- Upper plate of a quadcopter's arm; the motor stands on it. Datum: motor axis, x outward along the arm, mm.
- Motor: four M2 screws in a cross, 16 along x and 12 across. Its shaft clip needs a 6.5 opening.
- Below: two upright webs, 1.5 thick, middle planes at y ±6.75, from x −85.5 to −3.5. Their tabs rise at x −12.3, −45.8 and −77 (4.5 long) and at −84 (3 long). The last two go on into a deck that lies on this plate's root.
- Optional M3 posts pass at x −19.5 and −77.5.
- Three motor wires must get down between the webs.
- Loads at the motor: 8 N up in flight, 50 N down in a crash.
- Outdoor use, lowest mass.
- 8,000 a year.

The webs carry the bending, so the top can be a single 1.5 mm FR4 plate, drilled and routed.

It is 15 mm wide along the arm, flush with the webs' outer faces, and flares to a 27 mm round pad under the motor. The motor axis lies 3.5 mm beyond the ends of the webs. A 50 N knock there gives 50 × 3.5 / 9.6 = 18 MPa, which is low.

Because the webs lie at the edge, their tabs sit in open notches at the neck and root. Only at x −12.3, where the plate is already wider, is there a closed slot. The root notch is one long step that clears both tabs on their way into the deck.

A 10 mm hexagon at x −31 takes the motor wires down between the webs. Three round holes further in save mass.

The model, in CadQuery:

```python
"""Arm top."""

import math
import cadquery as cq

T = 1.5  # stock laminate, the core of a 1.6 board; each batch is measured and entered here, and all slots follow
PLAY = 0.15  # slot over sheet: the bond line
END_PLAY = 0.3  # notch over tab, where both are routed
RELIEF_R = 0.6  # in each notch's inner corners, so that a square tab seats
SLOT_ENDS = 1.3  # what the round ends add to a slot, over its tab's length
WINDOW_R = 1.2  # corners of large openings
M3_HOLE = 3.2
ARM_ROOT_X, ARM_GAP = -85.5, 12
ARM_W, ARM_WEB_Y = ARM_GAP + 2 * T, (ARM_GAP + T) / 2
FLARE_X, FLARE_R = -36, 50
PAD_X, PAD_R = 2, 13.5
SHAFT_HOLE = 6.5
MOTOR_BASE, MOTOR_SCREW_HOLE = (16, 12), 2.2  # M2 cross of 1806 and 2204 outrunners
ARM_HEX_X, ARM_HEX_AF = -31, 10
ARM_HOLES = [(-42.5, 4.5), (-51.5, 6.8), (-63, 6.8)]  # x and diameter
ARM_POST_X = -77.5
ARM_TAB = 4.5
PAD_TAB_X, NECK_TAB_X, DECK_TAB_X = -12.3, -45.8, -77
TIE_X = -19.5


def hexagon(across_flats):
    """A six-sided opening; two corners lie on x."""
    return (
        cq.Workplane("XY")
        .polygon(6, across_flats / math.cos(math.pi / 6))
        .extrude(T)
        .edges("|Z")
        .fillet(WINDOW_R)
    )


def notch(tab_length):
    """The notch for a tab, in an edge along x that faces +y, with its corners relieved."""
    width, depth = tab_length + END_PLAY, T + PLAY / 2
    corner_x = width / 2 - RELIEF_R
    reliefs = (
        cq.Workplane("XY")
        .pushPoints([(-corner_x, -depth), (corner_x, -depth)])
        .circle(RELIEF_R)
        .extrude(T)
    )
    return cq.Workplane("XY").rect(width, 2 * depth).extrude(T).union(reliefs)


# The flank runs from the neck to the pad's circle, tangent to it.
reach = math.hypot(PAD_X - FLARE_X, ARM_W / 2)
flank = math.asin(PAD_R / reach) - math.atan2(ARM_W / 2, PAD_X - FLARE_X)
pad_x, pad_y = PAD_X - PAD_R * math.sin(flank), PAD_R * math.cos(flank)
root_notch = 2 * (DECK_TAB_X + ARM_TAB / 2 - ARM_ROOT_X)  # open to the root; under the deck

arm_top = (
    cq.Workplane("XY")
    .moveTo(pad_x, pad_y)
    .lineTo(FLARE_X, ARM_W / 2)
    .lineTo(ARM_ROOT_X, ARM_W / 2)
    .lineTo(ARM_ROOT_X, -ARM_W / 2)
    .lineTo(FLARE_X, -ARM_W / 2)
    .lineTo(pad_x, -pad_y)
    .threePointArc((PAD_X + PAD_R, 0), (pad_x, pad_y))
    .close()
    .extrude(T)
    .edges("|Z")
    .edges(cq.selectors.BoxSelector((FLARE_X - T, -ARM_W, -T), (FLARE_X + T, ARM_W, 2 * T)))
    .fillet(FLARE_R)
)

arm_top = (
    arm_top.faces(">Z")
    .workplane(origin=(0, 0, 0))
    .pushPoints([(0, 0)])
    .hole(SHAFT_HOLE)
    .pushPoints([
        (MOTOR_BASE[0] / 2, 0), (-MOTOR_BASE[0] / 2, 0),
        (0, MOTOR_BASE[1] / 2), (0, -MOTOR_BASE[1] / 2),
    ])
    .hole(MOTOR_SCREW_HOLE)
    .pushPoints([(PAD_TAB_X, ARM_WEB_Y), (PAD_TAB_X, -ARM_WEB_Y)])
    .slot2D(ARM_TAB + SLOT_ENDS, T + PLAY)
    .cutThruAll()
)
for x, diameter in [*ARM_HOLES, (TIE_X, M3_HOLE), (ARM_POST_X, M3_HOLE)]:
    arm_top = arm_top.pushPoints([(x, 0)]).hole(diameter)

arm_top = arm_top.cut(hexagon(ARM_HEX_AF).translate((ARM_HEX_X, 0, 0)))

for x, tab_length in [(NECK_TAB_X, ARM_TAB), (ARM_ROOT_X, root_notch)]:
    opening = notch(tab_length)
    arm_top = arm_top.cut(opening.translate((x, ARM_W / 2, 0)))
    arm_top = arm_top.cut(
        opening.rotate((0, 0, 0), (0, 0, 1), 180).translate((x, -ARM_W / 2, 0))
    )

result = arm_top
```
